- Takes most of the pull of a robot's knee-bending cord into the shank, to spare a small adjuster at the cord's end.
- Datum: the knee's 3 mm pin and the shank's middle plane. The shank's inner faces lie 4.7 mm to each side; the track must be fixed to one of them and turn with it about the pin.
- The near half of the gap is free. From 0.2 mm past the middle plane a loose pulley, 22.6 mm across, carries another cord.
- The shank's bush, 4.5 mm outside, surrounds the pin in the cheek.
- The cord is 1 mm thick and should run 9 mm from the knee axis at its centre. It pulls 217 N at worst, and at most 100 N may reach the adjuster. Take a friction of 0.07.
- Neither cord may jump off when slack.
- One piece for both legs, which mirror each other. Four a year.

Friction can do the holding, as on a bollard. From 217 N to below 100 N at 0.07 takes at least 11 radians, about 635°. I plan nearly two turns, 700° in the standing pose, which leaves 92 N; the fully folded knee has 630° and leaves about 100 N, right at the limit. The groove is therefore 2.7 mm wide, room for two turns side by side, with its floor at 8.5 mm radius.

The track must then hold (217 − 92) × 9 = 1.1 N m. Two 2 mm dowels into the shank's cheek, 5.3 mm from the axis, take about 106 N each. At that radius 2.2 mm of plastic stays under the groove, and the holes clear the bush. A mirrored second pair of holes makes the piece fit either leg.

A tab on the rim reaches across the groove and over the loose pulley, 0.5 mm from its edge, and keeps both cords in.

Sintered PA12 forms the narrow groove and the overhanging tab without support. The pin bore is drilled and the dowel holes are reamed.

The model, in CadQuery:

```python
"""Flexor track. Dowelled to the shank, so that the flexor's turns grip it as on a bollard. Its tab keeps both cords in."""

from math import cos, radians, sin
import cadquery as cq

R_KNEE_FLEXOR = 8.5
PIN_RUN = 3.1
ANCHOR_PRESS = 1.97
LEAD_IN = 0.3
GAP = 0.3
CHANNEL = 4.7                   # from the shank's middle plane to each inner face
KNEE_FLANGE, TRACK_FACES, SHEAVE_FACES = 11.5, (-CHANNEL, -3.6, -0.9, 0), (0.2, 1.3, 3.4, 4.5)
KNEE_TAB, TAB_W, TAB_T = 204, 4.5, 1.4      # the keeper's angle on the shank
TRACK_KEY, KEY_ANGLES = 5.3, (240, 300)     # the track's two dowels lie below the knee: radius, and angles on the shank


def polar(r, angle):
    return (r * cos(radians(angle)), r * sin(radians(angle)))


TRACK_BORES = [((0, 0), PIN_RUN),       # (x, y), diameter: a pair of dowel holes for each leg
               *[(polar(TRACK_KEY, k * (a - KNEE_TAB)), ANCHOR_PRESS) for a in KEY_ANGLES for k in (1, -1)]]


def grooved(faces, flange, r):
    """A wheel with one groove."""
    a, b, c, d = faces
    return (
        cq.Workplane("XZ")
        .polyline([(0, a), (flange, a), (flange, b), (r, b), (r, c), (flange, c), (flange, d), (0, d)])
        .close()
        .revolve(360, (0, 0), (0, 1))
    )


low, high = TRACK_FACES[0], TRACK_FACES[-1]
tab = (
    cq.Workplane("XY", origin=(KNEE_FLANGE + GAP, 0, low))
    .rect(2 * TAB_T, TAB_W)
    .extrude(SHEAVE_FACES[-1] - low)
    .edges("|Z")
    .fillet(1)
    .cut(cq.Workplane("XY", origin=(0, 0, high)).circle(KNEE_FLANGE + GAP).extrude(CHANNEL))
    .cut(cq.Workplane("XY").circle(KNEE_FLANGE - GAP).extrude(CHANNEL, both=True))
)
track = tab.union(grooved(TRACK_FACES, KNEE_FLANGE, R_KNEE_FLEXOR))

# the bores have their lead-ins on the low face; they lie symmetrically about x
underside = cq.Workplane(cq.Plane(origin=(0, 0, low), xDir=(1, 0, 0), normal=(0, 0, -1)))
for point, d in TRACK_BORES:
    track = track.copyWorkplane(underside).pushPoints([point]).cskHole(d, d + 2 * LEAD_IN, 90)

result = track
```
